A 6 mm wide toothed belt turns the wrist of a small robot arm, and this roller presses on the belt's smooth back to tension it. It turns on one 3 × 10 × 4 mm ball bearing, held against a shim by an M3 button-head screw whose Ø5.7 head stands 1.65 mm beyond the bearing. Measured from the shim, the belt runs from 0.2 to 6.2 mm and the wrist's side passes at 7 mm; the notch round the roller is 15.2 mm wide. The belt presses with up to about 40 N at less than 30 turns a minute, indoors, and 50 rollers are needed a year.

At 40 N and under 30 turns a minute, a plain printed ring will do. It is PETG, printed solid and upright, so that the layers run round it and no seam of supports touches the belt.

The roller is 6.2 mm wide. It reaches the far edge of the belt and stays 0.8 mm clear of the wrist. The bearing is only 4 mm wide and sits flush at the shim's end, which leaves 2.2 mm of open bore for the 1.65 mm screw head. Nothing then stands out toward the wrist.

The outside is Ø14, which turns in the 15.2 mm notch with 0.6 mm on each side and leaves a 2 mm wall round the bearing. A print's bore is not true enough for a bearing, so it is reamed to 9.97 mm, a light press on the 10 mm ring.

The model, in CadQuery:

```python
"""Wrist roller."""

import cadquery as cq

EDGE = 0.3
REAMED = 0.03
B623 = (3, 10, 4, 5.2)
WRIST_ROLLER = (B623[1], 14, 6.2)


def make_roller(bore, d, width):
    return (
        cq.Workplane("XY")
        .circle(d / 2)
        .circle((bore - REAMED) / 2)
        .extrude(width)
        .faces("<Z or >Z")
        .edges()
        .chamfer(EDGE)
    )


result = make_roller(*WRIST_ROLLER)
```
